On a wrist exoskeleton the drive lifts the hand shell through this part. It lets the shell swivel under the drive's last link and also slide along that link, because the two turn about slightly different centres.

- Datum: the link's underside, on the swivel axis; z up, x toward the fingers.
- Link: a greased T-slot along x, open at the front. It is 4.5 mm wide up to z = 1.5, then 7.5 mm wide up to z = 3.5. Its front end lies 5.75 mm before the axis; it is rounded on the thumb side, 5.75 mm in radius about the axis, and square on the other.
- Travel of the part in the link's slot: 7.5 mm toward the elbow and 5.5 toward the fingers. A 2.5 × 5 dowel carried by the part reaches 1.2 mm into a groove in the slot's roof and limits it. The groove ends 13.65 mm behind the axis and, in front, at the far wall of a 3.7 mm hole in the link, on the axis.
- Shell: a flanged bronze bush, 5 mm bore, 10.6 mm long, held on by an M3 screw from below.
- Loads: 80 N of lift; up to 1.45 N m of tilt from a stalled drive.
- 100 a year.

Swivel and slide are combined in one piece: a round journal below, a T-shaped head above. Cold-drawn stainless 303 is turned for the journal, and the head is then milled, with all its sliding faces in one set-up.

The journal is 4.95 mm across. A tilt of 1.45 N m bends it with about 122 MPa, against a yield of 400. It is 0.3 mm longer than the bush, so the M3 screw clamps on the spindle and leaves the shell free to turn.

The head is 14.25 mm long, to resist tilting in the slot. Its neck and its upper and lower faces run with 0.06 mm of play; the outer edges have 0.2 mm, so that only the neck guides sideways. A foot stands 0.5 mm out of the link and bears on the bush's flange. The front is rounded on the thumb side only, like the link's, and the rear corners are chamfered to enter the slot.

The dowel's hole is 2.48 mm, a press fit, 4.9 mm behind the axis.

CAD program (FreeCAD, mm):

```python
"""Swivel spindle. z = 0 is the underside of the block, the end of the link that holds the slot."""

import math

import FreeCAD as App
import Part
from FreeCAD import Vector

LEAD_IN, EDGE_BREAK = 0.3, 0.2
END_PLAY = 0.3
BOSS_D = 11.5
BOSS_HOLE = 3.7
BUSH_BORE = 5
BUSH_L = 10.6
SPINDLE_D = BUSH_BORE - 0.05
SPINDLE_FOOT = 0.5  # the head's foot, which bears on the bush's flange, stands so far out of the block
SPINDLE_L = SPINDLE_FOOT + BUSH_L + END_PLAY
SPINDLE_THREAD, SPINDLE_THREAD_L, SPINDLE_DRILL_DEPTH = 3, 5.5, 7
SLIDE_RANGE = (-7.5, 5.5)  # toward the elbow, in extension, and toward the fingers, in flexion
TRACK_W, TRACK_H, TRACK_NECK, TRACK_LIP = 7.5, 3.5, 4.5, 1.5  # the slot is open in the block's front, where the blackened head lies flush
SLIDE_PLAY, SLIDE_RELIEF, SLIDE_LEAD_IN = 0.06, 0.2, 0.5  # a side: at the faces that run, before the link is anodised, and at the head's free edges
SLIDE_TAIL = 8.5  # from the spindle's axis to the head's rear end
SLIDE_PIN_D = 2.5
SLIDE_PIN_L = 5
SLIDE_PIN_HOLE, SLIDE_PIN_X = SLIDE_PIN_D - 0.02, (BOSS_HOLE - SLIDE_PIN_D) / 2 - SLIDE_RANGE[1]


def bore(place, diameter, depth, lead_in=0.0):
    """A flat-bottomed hole that runs from a place along the z axis, as a solid to cut away."""
    r = diameter / 2
    mouth = [(r + lead_in, 0), (r, lead_in)] if lead_in else [(r, 0)]
    return turned([(0, 0), *mouth, (r, depth), (0, depth)]).translated(place)


def turned(profile):
    """A solid of revolution about z, from (radius, z) points."""
    points = [Vector(x, 0, z) for x, z in profile]
    face = Part.Face(Part.makePolygon(points + points[:1]))
    return face.revolve(Vector(0, 0, 0), Vector(0, 0, 1), 360)


def tee(neck, width, foot, lip, top):
    """A T across the hand swivel's slide: its neck stands on the foot, and its head lies between lip and top."""
    n, w = neck / 2, width / 2
    section = [(-n, foot), (n, foot), (n, lip), (w, lip), (w, top), (-w, top), (-w, lip), (-n, lip)]
    points = [Vector(-SLIDE_TAIL, y, z) for y, z in section]
    return Part.Face(Part.makePolygon(points + points[:1]))


def slide_outline():
    """The spindle's head from above. Its front follows the block's; the corners at its rear lead it into the slot."""
    radius, half = BOSS_D / 2, TRACK_W / 2 - SLIDE_RELIEF
    angle = math.asin(half / radius)
    front = Vector(radius, 0, 0)
    middle = Vector(radius * math.cos(angle / 2), radius * math.sin(angle / 2), 0)
    end = Vector(radius * math.cos(angle), half, 0)
    straight = Part.makePolygon([
        end,
        Vector(-SLIDE_TAIL + SLIDE_LEAD_IN, half, 0),
        Vector(-SLIDE_TAIL, half - SLIDE_LEAD_IN, 0),
        Vector(-SLIDE_TAIL, -half + SLIDE_LEAD_IN, 0),
        Vector(-SLIDE_TAIL + SLIDE_LEAD_IN, -half, 0),
        Vector(radius, -half, 0),
        front,
    ])
    return Part.Face(Part.Wire([Part.Arc(front, middle, end).toShape()] + straight.Edges))


r, tapped, top = SPINDLE_D / 2, SPINDLE_THREAD / 2, TRACK_H - SLIDE_PLAY
drill, floor = tapped - 0.25, SPINDLE_DRILL_DEPTH - SPINDLE_L

section = tee(TRACK_NECK - 2 * SLIDE_PLAY, TRACK_W, -SPINDLE_FOOT, TRACK_LIP + SLIDE_PLAY, top)
spindle = section.extrude(Vector(2 * SLIDE_TAIL, 0, 0))
outline = slide_outline().translated(Vector(0, 0, -TRACK_H)).extrude(Vector(0, 0, 2 * TRACK_H))
spindle = spindle.common(outline).removeSplitter().Solids[0]

rear_top = [e for e in spindle.Edges
            if abs(e.CenterOfMass.x + SLIDE_TAIL) < 1e-4 and abs(e.CenterOfMass.z - top) < 1e-4]
spindle = spindle.makeChamfer(SLIDE_LEAD_IN, rear_top)

shaft = turned([(0, -SPINDLE_FOOT), (r, -SPINDLE_FOOT), (r, LEAD_IN - SPINDLE_L), (r - LEAD_IN, -SPINDLE_L),
                (tapped, -SPINDLE_L), (tapped, SPINDLE_THREAD_L - SPINDLE_L), (drill, SPINDLE_THREAD_L - SPINDLE_L),
                (drill, floor), (0, floor + 0.36 * drill)])
spindle = spindle.fuse(shaft).removeSplitter()
spindle = spindle.cut(bore(Vector(SLIDE_PIN_X, 0, -SPINDLE_FOOT), SLIDE_PIN_HOLE, SLIDE_PIN_L, EDGE_BREAK))

result = spindle.removeSplitter()
Part.show(result)
```
